- Throws a robot into the air: a sliding piston whose inside is the combustion chamber, about 21 cm³.
- Datum: its front face; stations toward the foot in mm.
- Cylinder bore 28. Stroke 64, plus up to 13 if a buffer is fully squeezed.
- Rings: a split ring 25.8 x 28 x 1.5, and a wear ring 25 x 28 x 5.6.
- A steel face piece screws into the front, M16 x 1, reaching 8 deep.
- A stop ring, 18 bore, bears behind the head at 14.
- A fixed guide bush, 18 round with two flats 17 apart, lies at 122 to 133 when home and stops the foot turning.
- The foot bears at 140 and has an M8 x 1 thread for a 9.6 long stud.
- 27 MPa peak, 16.6 kN thrust; up to 22 kN when stopped. Hot gas for about 0.01 s.
- 50 a year.

A 14 mm hole, 135 mm deep, gives about 20.5 cm³ with the face piece in, and leaves the rod slim enough for its bush. I turn the piston from 42CrMo4, then harden it and grind the sliding faces.

The rod is 17.9 mm, with flats 16.9 mm apart. There the wall is 1.45 mm, and 27 MPa makes a hoop stress of about 145 MPa. Full thrust over the same section gives 177 MPa.

With the buffer fully squeezed, the bush reaches station 45. The flats start at 40, so it never meets their end.

The head is 27.6 mm across and 14 mm long, so only its rings touch the bore. The wear ring's groove lies behind the split ring's, away from the gas. Behind the head, a 17.7 mm relief lets the stop ring sit square. Even if all 22 kN passed through this section it would see 240 MPa.

The foot's thrust goes through the rod's end face. The M8 stud only has to pull.

The part in CadQuery (millimetres):

```python
"""Piston. z = 0 is the stud's tip, and z points to the front face, at 149.6. The X_ values also count forward, with the front face at 1:
a station in the brief is 1 - X."""

from math import radians, tan
import cadquery as cq

EDGE = 0.3                     # lead-in and edge break
POINT = 140                                            # angle of the drills' points
SIDES = (1, -1)

BORE = 28
ROD_D = 18
ROD_FLATS = 17
CHAMBER_D = 14
X_PISTON = 1
X_STOP = -13
X_DISC = -139
X_STUD, X_FLATS, X_PISTON_RING, X_WEAR_RING = X_DISC - 9.6, -39, -3, -11
PISTON_RING, WEAR_RING = (25.8, BORE - 0.02, 1.5), (25, BORE - 0.06, 5.6)
STUD_THREAD, NOZZLE_THREAD, ROD_PLAY = (8, 1), (16, 1), 0.1
PISTON_L, X_RELIEF = X_PISTON - X_STUD, X_STOP - 1.6
PISTON_GROOVES = [
    (PISTON_RING[0] - 0.5, X_PISTON_RING - 0.05 - X_STUD, X_PISTON_RING + PISTON_RING[2] + 0.05 - X_STUD),
    (WEAR_RING[0], X_WEAR_RING - 0.05 - X_STUD, X_WEAR_RING + WEAR_RING[2] + 0.05 - X_STUD),
]

stud_r = STUD_THREAD[0] / 2
rod_r = (ROD_D - ROD_PLAY) / 2
head_r = (BORE - 0.4) / 2
z_undercut = X_DISC - 1.6 - X_STUD
z_disc = X_DISC - X_STUD
z_relief = X_RELIEF - X_STUD
z_stop = X_STOP - X_STUD

# stud, rod and head
piston = (
    cq.Workplane("XZ")
    .polyline([
        (0, 0),
        (stud_r - 0.7, 0),
        (stud_r, 0.7),
        (stud_r, z_undercut - 0.7),
        (stud_r - 0.7, z_undercut),
        (stud_r - 0.7, z_disc),
        (rod_r - 0.5, z_disc),
        (rod_r, z_disc + 0.5),
        (rod_r, z_relief - 0.1),
        (rod_r - 0.1, z_relief),
        (rod_r - 0.1, z_stop),
        (head_r - EDGE, z_stop),
        (head_r, z_stop + EDGE),
        (head_r, PISTON_L - EDGE),
        (head_r - EDGE, PISTON_L),
        (0, PISTON_L),
    ])
    .close()
    .revolve(360, (0, 0), (0, 1))
)

# ring grooves
for d, z0, z1 in PISTON_GROOVES:
    piston = piston.cut(cq.Workplane("XY", origin=(0, 0, z0)).circle(BORE / 2).circle(d / 2).extrude(z1 - z0))

# flats on the rod
piston = piston.cut(
    cq.Workplane("XY")
    .pushPoints([(0, s * ((ROD_FLATS - ROD_PLAY) / 2 + 1)) for s in SIDES])
    .rect(ROD_D, 2)
    .extrude(X_FLATS - X_STUD)
)

# nozzle thread, its core hole and the combustion chamber
thread_r = NOZZLE_THREAD[0] / 2
core_r = (NOZZLE_THREAD[0] - NOZZLE_THREAD[1]) / 2
chamber_r = CHAMBER_D / 2
z_thread = PISTON_L - 9
z_core = z_thread - 2 * NOZZLE_THREAD[1]
z_chamber = PISTON_L - 135
holes = (
    cq.Workplane("XZ")
    .polyline([
        (0, PISTON_L),
        (thread_r, PISTON_L),
        (thread_r, z_thread),
        (core_r, z_thread),
        (core_r, z_core),
        (chamber_r, z_core),
        (chamber_r, z_chamber),
        (0, z_chamber - chamber_r / tan(radians(POINT / 2))),
    ])
    .close()
    .revolve(360, (0, 0), (0, 1))
)

result = piston.cut(holes)
```
